Background: a vertical rod carries an arm and must not turn. A roller on the rod's crosspiece needs a track, and the same part sets the whole drive true to the housing's front wall.

Datum: x = 0 and y = 0 on the rod, z = 0 on the crank's axis.

- Roller: 16 mm diameter, between y = -87.5 and -92.5, with an 8 mm axle head reaching y = -94.5. Its centre travels at x = 0 from z = 151.8 down to 27.3, where a dropped arm must be stopped.
- Drive plate: face at x = 47; M4 screws come through it at y = -95, z = 35, 77 and 119.
- Front wall: inner face at y = -103.1, with two 6 mm pins, 12 mm long, at x = 30, z = 14 and 140. The drive slides onto them from the rear. They set it sideways, not in height.
- A foam seal begins at z = 162.
- It runs dry; 600 a year.

A steel roller on a dry track, with a soft stop at its end, points to acetal. The rail is milled from plate, with outline, groove and pin slots in one set-up, because the distance from groove to pins decides where the arm stands in its housing.

The groove is 16.2 mm wide, so the roller has 0.2 mm of play, and 7.5 mm deep, which clears the axle's head by 1 mm. It is open at the top and closed at z = 19.25, one roller radius below the lowest centre. That closed end is the stop.

Two upright slots, 8 x 6.1 mm, go over the wall pins. They leave 0.05 mm a side across and 1 mm up and down, so the pins don't lift the drive off its foot.

The rail is 63 x 154 x 14 mm. Three M4 threads in its edge are 13 mm deep, as plastic needs a long thread. It ends 8 mm below the foam.

The model, in FreeCAD:

```python
"""Guide rail. Here y = 0 is the middle of its thickness, which lies at y = -95 from the rod; x and z are as in the brief. Its groove looks toward +y; its two slots go over the pins in the front wall."""

import FreeCAD as App
import Part
from FreeCAD import Vector

STROKE_R, LIFT_R = 27.5, 75  # 55 mm stroke, 102.5 mm with the lift-out
ROLLER_D = 16
RUNNER_Z = LIFT_R + ROLLER_D / 2
RUNNER_H = 10
RUNNER_BOSS = 13
BOLT_L = 50
BEAM = 12.5
BEAM_Z = RUNNER_Z + RUNNER_H + RUNNER_BOSS + BOLT_L - BEAM
UNDERRUN = 20
PLATE_X = 47
RAIL_X, RAIL_Z, RAIL_T, RAIL_SCREWS = (-16, PLATE_X), (0, 154), 14, (35, 77, 119)  # screwed to the plate; it ends under the foam seal
GROOVE_W = 16.2
GROOVE_H = 7.5
GROOVE_R = 6
GROOVE_Z = BEAM_Z + (BEAM - ROLLER_D) / 2 - LIFT_R - STROKE_R - UNDERRUN  # its lower end; it is open above
WALL_PINS, PIN_SLOT = [(30, 14), (30, 140)], (8, 6.1)
PLASTIC_THREAD = 13  # depth of the M4 threads
PITCH = {2: 0.4, 3: 0.5, 4: 0.7, 5: 0.8, 6: 1}
X = Vector(1, 0, 0)
Y = Vector(0, 1, 0)
Z = Vector(0, 0, 1)


def block(x, y, z):
    """A box between two values on each axis."""
    return Part.makeBox(*(abs(b - a) for a, b in (x, y, z)), Vector(min(x), min(y), min(z)))


def pin_slot(x, z):
    """An upright slot through the thickness, centred on x and z."""
    length, width = PIN_SLOT
    r, h = width / 2, (length - width) / 2
    y = -RAIL_T
    a, b = Vector(x + r, y, z - h), Vector(x + r, y, z + h)
    c, d = Vector(x - r, y, z + h), Vector(x - r, y, z - h)
    wire = Part.Wire([
        Part.LineSegment(a, b).toShape(),
        Part.Arc(b, Vector(x, y, z + h + r), c).toShape(),
        Part.LineSegment(c, d).toShape(),
        Part.Arc(d, Vector(x, y, z - h - r), a).toShape(),
    ])
    return Part.Face(wire).extrude(Y * (2 * RAIL_T))


def tapped(d, depth):
    """A blind tapped hole down from z = 0, drilled three pitches deeper."""
    core, deep = (d - PITCH[d]) / 2, depth + 3 * PITCH[d]
    thread = Part.makeCylinder(d / 2, depth, Vector(0, 0, 0), -Z)
    drill = Part.makeCylinder(core, deep, Vector(0, 0, 0), -Z)
    tip = Part.makeCone(core, 0, 0.6 * core, Vector(0, 0, -deep), -Z)
    return thread.multiFuse([drill, tip]).removeSplitter()


rail = block(RAIL_X, (-RAIL_T / 2, RAIL_T / 2), RAIL_Z)

groove = block((-GROOVE_W / 2, GROOVE_W / 2), (RAIL_T / 2 - GROOVE_H, RAIL_T / 2), (GROOVE_Z, RAIL_Z[1] + GROOVE_W))
lower_corners = [
    e for e in groove.Edges
    if abs(e.CenterOfMass.z - GROOVE_Z) < 0.001 and abs(abs(e.CenterOfMass.x) - GROOVE_W / 2) < 0.001
]
rail = rail.cut(groove.makeFillet(GROOVE_R, lower_corners))

for x, z in WALL_PINS:
    rail = rail.cut(pin_slot(x, z))

for z in RAIL_SCREWS:
    place = App.Placement(Vector(RAIL_X[1], 0, z), App.Rotation(Z, X))
    rail = rail.cut(tapped(4, PLASTIC_THREAD).transformed(place.toMatrix()))

result = rail.removeSplitter()
Part.show(result)
```
